Carry the rear journal of a small stepper and centre it in the can. Datum: the can's outer rear face, on the axis; depths run inward. The journal is 1 mm across, turns at 2,880 rpm, and its end lies at 0.2 mm but can float back to 0. The can's bottom is 0.3 mm thick with a 5.9 mm opening, into which five steel claws, 1.5 mm wide, reach back to a 4.4 mm bore. The bobbin starts at 0.4 mm. The magnet starts at 0.8 mm, with a recess 2.8 mm across down to 2.0 mm. A leaf spring lies on the datum face. Its tongue, 2.7 mm long and 2.4 to 0.8 mm wide, points from one claw to the axis and rises 0.2 mm inward. Leaf and end plate, 0.38 mm together, need locating by 0.9 mm holes, 2.1 mm from the axis at 108° either side of the tongue. Expect about 80 °C. 500,000 a year.

The can's opening is free only between the claws, so the bearing is a star. Five lugs, 1.2 mm wide, pass between them and press into the 5.9 mm opening at 5.95 mm. The plate is 0.35 mm thick and stays 0.05 mm off the bobbin, so the leaf seats on the can and not on plastic.

Length for the sleeve comes from the magnet's recess. A boss 2.4 mm across reaches 1.6 mm deep, 0.4 mm short of the recess floor, or 0.2 mm with the shaft floated back. The tongue needs a relief 0.6 mm deep, which leaves 0.9 mm of bearing length that the journal always fills. The bore is 1.04 mm, reamed after moulding because shrinkage would spoil so small a play.

Two lugs lie just where the leaf's holes are, and carry 0.8 mm pegs. At 0.35 mm long these stay below the end plate's face. Greased PA6 suits the light load and, heat-stabilised, the 80 °C.

CAD program (build123d, mm):

```python
"""Rear bearing. z = 0 is the leaf's face, with the tongue's root on +x: a sleeve on a star, which is shut in between bobbin and leaf."""

import math
from build123d import *

PRESS = 0.05  # interference of the lugs' ends in the can's opening, on the diameter
SLIP = 0.1  # clearance of the pieces that only locate
LEAD_IN = 0.1
HEEL_D = 1
HEEL_PLAY = 0.04
TONGUE_L, TONGUE_ROOT, TONGUE_TIP = 2.7, 2.4, 0.8  # root to axis, and its widths at both
CUP_L = 3.8
YOKE_T = 0.3  # cups and inner yokes
BORE = 4.4  # across the claws
CLAWS = 5  # on each yoke: 10 poles, 20 steps of 18 degrees
POLE = 180 / CLAWS
OPENING_D = 5.9  # between the claws
BOBBIN_END = CUP_L - YOKE_T - SLIP
STAR_ROOM = 0.05  # between the bobbin's end and the star's plate, so that the leaf seats on the can
STAR_T = CUP_L - BOBBIN_END - STAR_ROOM
STAR_D, LUG_W = BORE - SLIP, 1.2
BOSS_D, BOSS_L, RELIEF, TONGUE_ROOM = 2.4, 1.6, 0.6, 0.2  # the heel runs in all 0.9 of the land wherever it floats; the tongue lies in the relief
PEG_D = 0.8
PEG_L = 0.35
PEG_R = 2.1
PEG_ANGLE = 3 * POLE  # on two lugs, to either side of the tongue's tip
ON_BASE = (Align.CENTER, Align.CENTER, Align.MIN)


def step(point, heading, length):
    """The point that lies length further on along heading."""
    return point[0] + length * math.cos(math.radians(heading)), point[1] + length * math.sin(math.radians(heading))


def rounded(corners):
    """A face through corners (x, y) or (x, y, radius)."""
    with BuildSketch(mode=Mode.PRIVATE) as face:
        with BuildLine():
            Polyline(*[c[:2] for c in corners], close=True)
        make_face()
        for x, y, radius in (c for c in corners if len(c) == 3):
            fillet(face.vertices().sort_by_distance((x, y, 0))[0], radius)
    return face.sketch


def tongue_outline(grow=0.0):
    """The flat tongue, from its root on +x to its round tip past the axis; with grow, the room round it."""
    taper = (TONGUE_ROOT - TONGUE_TIP) / 2 / TONGUE_L
    end = TONGUE_TIP / 2 + grow
    half = [(TONGUE_L + grow, TONGUE_ROOT / 2 + grow + grow * taper), (-end, end * (1 - taper), end / 2)]
    return half + [(x, -y, *radius) for x, y, *radius in half[::-1]]


def star(phase):
    """A disc with five lugs that pass between a cup's claws, and centre it by their ends, pressed into the cup's opening."""
    with BuildSketch(mode=Mode.PRIVATE) as plate:
        Circle(STAR_D / 2)
        with PolarLocations(0, CLAWS, phase):
            Rectangle(OPENING_D, LUG_W, align=(Align.MIN, Align.CENTER))
        Circle((OPENING_D + PRESS) / 2, mode=Mode.INTERSECT)
    return plate.sketch


def pegs():
    """Centres of the rear bearing's two pegs, which locate leaf and end plate."""
    return [step((0, 0), side * PEG_ANGLE, PEG_R) for side in (-1, 1)]


with BuildPart() as bearing:
    extrude(star(POLE), amount=STAR_T)
    chamfer([e for e in bearing.edges().group_by(Axis.Z)[-1].filter_by(GeomType.CIRCLE) if e.radius > BORE / 2], LEAD_IN)
    Cylinder(BOSS_D / 2, BOSS_L, align=ON_BASE)
    with Locations((0, 0, BOSS_L)):
        CounterSinkHole((HEEL_D + HEEL_PLAY) / 2, (HEEL_D + HEEL_PLAY) / 2 + LEAD_IN, counter_sink_angle=90)
    extrude(rounded(tongue_outline(TONGUE_ROOM)), amount=RELIEF, dir=(0, 0, 1), mode=Mode.SUBTRACT)
    with BuildSketch():
        with Locations(*pegs()):
            Circle(PEG_D / 2)
    extrude(amount=-PEG_L)
    chamfer(bearing.edges().group_by(Axis.Z)[0], LEAD_IN)

result = bearing.part
```
